Two of these run crosswise under the slotted floor of an outdoor resistor box and carry a 65 kg bank of hot elements on insulating posts. Taking the middle of the floor's underside above the rail as datum, posts held by M10 bolts bear down at 379.2 mm to either side with about 160 N each, and an M12 bolt enters level at each end, 31.7 mm down, through floor flanges whose inner faces are 904.9 mm apart and end 48.7 mm down. The floor has a plain strip 110 mm wide here, with air slots on both sides that must stay open; 600 are needed a year.

The posts stand about 73 mm in from the ends, so the whole span between them bends under 160 N × 73 mm, or 11.7 Nm. A flat strip of the same sheet would sag by some 55 mm. With 48 mm lips folded down along both sides, the sag is under 0.1 mm.

The rail is a channel in 2.28 mm galvanised steel, punched and folded. Its ends are folded down too, and these tabs take the M12 bolts in 13.5 mm holes. It is 903.4 mm long, which leaves 1.5 mm of play between the floor's flanges so that one folded part drops into the other. At 102 mm wide it stays clear of the air slots, and its lips end within the depth of the floor's flanges. The post bolts pass through 11 mm holes.

CAD program (build123d, mm):

```python
"""Base rail, built upside down: z = 0 is the face against the floor's underside, and z runs down from there."""

from build123d import *

HEAVY = 2.28
BEND_R = 2.5
SEAM = 0.2
RELIEF = 0.5
CLEAR = {3: 3.2, 6: 7, 10: 11, 12: 13.5}  # hole for each bolt size
HEX = {6: (10, 4, 5.2), 10: (16, 6.4, 8.4), 12: (18, 7.5, 10.8)}  # flats, head, nut
WASHER = {6: (6.4, 12, 1.6), 10: (10.5, 20, 2), 12: (13, 24, 2.5)}
THIN_NUT = 5
MICA_T = 1
WIDTH = 914
BOLT_Z = 220
FLOOR_Z = 254
NEST = 1.5
FLOOR_L = WIDTH - 2 * HEAVY
RAIL_W = 102
RAIL_H = 48
RAIL_L, RAIL_Z = FLOOR_L - 2 * HEAVY - NEST, FLOOR_Z - HEAVY
CORE_L = 576
END_L = 34
ROD_SPRING = (2.5, 16, 37, 26)  # spring that holds an element's ceramic core on its rod: wire, outside, free length, fitted length
STACK = CORE_L / 2 + END_L + MICA_T + WASHER[10][2]
TAKE_UP = 6  # free thread behind the spring's nut, for a core's length as fired
FRAME_X = STACK + (HEX[10][2] + ROD_SPRING[3] + 2 * THIN_NUT + TAKE_UP) / 2
FRAME_FOOT = 29
POST_X = FRAME_X + FRAME_FOOT
CUT = Mode.SUBTRACT


def pan(outline, depth, t):
    """A sheet with all its edges folded up, and relieved corners."""
    with BuildPart() as p:
        with BuildSketch():
            Polygon(*outline, align=None)
        extrude(amount=depth)
        fillet(p.edges().group_by(Axis.Z)[0], BEND_R + t)
        offset(amount=-t, openings=p.faces().sort_by(Axis.Z)[-1])
        seam, relief = 2 * (t + SEAM), 2 * (t + BEND_R + RELIEF)
        with Locations(*outline):
            Box(seam, seam, 2 * depth, mode=CUT)
            Box(relief, relief, relief, mode=CUT)
    return p.part


def oblong(length, width):
    return [(x * length / 2, y * width / 2) for x, y in ((-1, -1), (1, -1), (1, 1), (-1, 1))]


with BuildPart() as p:
    add(pan(oblong(RAIL_L, RAIL_W), RAIL_H, HEAVY))
    with GridLocations(2 * POST_X, 0, 2, 1):
        Hole(CLEAR[10] / 2)
    with Locations(Plane.YZ * Pos(0, RAIL_Z - BOLT_Z)):
        Hole(CLEAR[12] / 2)

result = p.part
```
